Behind the sealed cup of a magnetic coupling, a flooded bracket has to carry the propeller shaft of an underwater vehicle in two ceramic 698 bearings (8 × 19 × 6 mm), whose front faces lie 44 and 70 mm aft of the cup's flange. That 65 mm flange has a 41.5 mm spigot 1 mm high and eight M3 screws on radius 28, four at 74° for the bracket and four at 29° that also hold the neck; a 40.2 mm rotor spins from 2.5 to 29.7 mm, its 14 mm hub runs on to the front bearing, and the neck around it leaves 46.4 mm at 31 mm, narrowing to 24.4 mm at 66 mm. The propeller pushes ahead with 102 N and can reverse, seawater must cool the cup and rinse the bearings, and 100 a year are built.

Alignment of the two bearings matters most, so both sit in one straight bore, cut in a single chucking. Water stands on both sides of the walls, so 1.75 mm is enough round the rotor. I turn the piece from 6061-T6 and anodise it all over, seats included; the ceramic rings can't form a galvanic pair with it.

Ahead thrust passes through the front bearing's outer ring to a lip with a 16 mm hole, which the rotor's hub clears by 1 mm all round. Astern thrust ends on a circlip in a 20 mm groove behind the rear bearing.

The front is bored to 41.5 mm: it centres on the cup and leaves 0.65 mm round the rotor. Four 4 mm holes at 14 mm let water reach the cup. Four more at 54 mm flood and drain the room between the bearings, so their seals never bear the sea's pressure.

The part in CadQuery (millimetres):

```python
"""Bearing bell."""

import math
import cadquery as cq

ANODISE = 0.03  # hard anodising takes this from a bore and adds it to a spigot; the sizes are those before the coat
EDGE, LEAD_IN = 0.3, 0.5
CLEAR = {2.5: 2.9, 3: 3.4}
MOTOR_D = 65
BELL_SCREW_CLOCK = 74
BEARING_D = 19
BEARING_W = 6
LIP_D = 16
BELL_L, BELL_FLANGE_T, BELL_D, BELL_BORE, BELL_DEPTH, BELL_SHOULDER, BELL_TUBE = 79, 4, 45, 41.5, 33, 36, 24
WET_BEARINGS = (44, 70)
CIRCLIP_D = 20
CIRCLIP_GROOVE = 1.1
FLUSH_D = 4
FLUSH_Z = 14
VENT_Z = 54  # between the wet bearings
NECK_SCREW_R = 28
NECK_SCREW_CLOCK = 29


def broken(points):
    """A turned outline with its chamfers drawn."""
    out = []
    for k, (d, z, *size) in enumerate(points):
        if not size:
            out.append((d, z))
            continue
        for other in (points[k - 1], points[(k + 1) % len(points)]):
            share = size[0] / math.hypot((other[0] - d) / 2, other[1] - z)
            out.append((d + (other[0] - d) * share, z + (other[1] - z) * share))
    return out


def turned(points):
    """A turned piece, from the diameters and heights of its outline."""
    outline = [(d / 2, z) for d, z in broken(points)]
    return cq.Workplane("XZ").polyline(outline).close().revolve(360, (0, 0), (0, 1))


def cross_holes(d, z):
    """Four radial holes, drilled right across the axis along x and y."""
    along_x = cq.Workplane("YZ", origin=(0, 0, z)).circle(d / 2).extrude(MOTOR_D / 2, both=True)
    along_y = cq.Workplane("XZ", origin=(0, 0, z)).circle(d / 2).extrude(MOTOR_D / 2, both=True)
    return along_x, along_y


BELL_OUT = [(MOTOR_D, 0, EDGE), (MOTOR_D, BELL_FLANGE_T, LEAD_IN), (BELL_D, BELL_FLANGE_T), (BELL_D, BELL_SHOULDER, 5), (BELL_TUBE, BELL_SHOULDER), (BELL_TUBE, BELL_L, LEAD_IN)]
BELL_SEAT = BEARING_D + ANODISE + 0.01  # a sliding fit, for the ceramic rings
BELL_IN = [(BELL_SEAT, BELL_L, EDGE), (BELL_SEAT, WET_BEARINGS[0]), (LIP_D, WET_BEARINGS[0]), (LIP_D, BELL_DEPTH, EDGE), (BELL_BORE + ANODISE, BELL_DEPTH, 3), (BELL_BORE + ANODISE, 0, EDGE)]

bell = turned(BELL_OUT + BELL_IN)

circlip_groove = (
    cq.Workplane("XY", origin=(0, 0, WET_BEARINGS[1] + BEARING_W))
    .circle(CIRCLIP_D / 2)
    .circle(LIP_D / 2)
    .extrude(CIRCLIP_GROOVE)
)
bell = bell.cut(circlip_groove)

for clock in (BELL_SCREW_CLOCK, NECK_SCREW_CLOCK):
    screws = (
        cq.Workplane("XY", origin=(0, 0, -0.5))
        .polarArray(NECK_SCREW_R, clock, 360, 4)
        .circle(CLEAR[3] / 2)
        .extrude(BELL_FLANGE_T + 1)
    )
    bell = bell.cut(screws)

for hole in cross_holes(FLUSH_D, FLUSH_Z):  # water cools the barrier cup; a mesh over the holes keeps sand out
    bell = bell.cut(hole)
for hole in cross_holes(FLUSH_D, VENT_Z):  # the room between the bearings floods, drains and is rinsed here, through a second mesh
    bell = bell.cut(hole)

result = bell
```
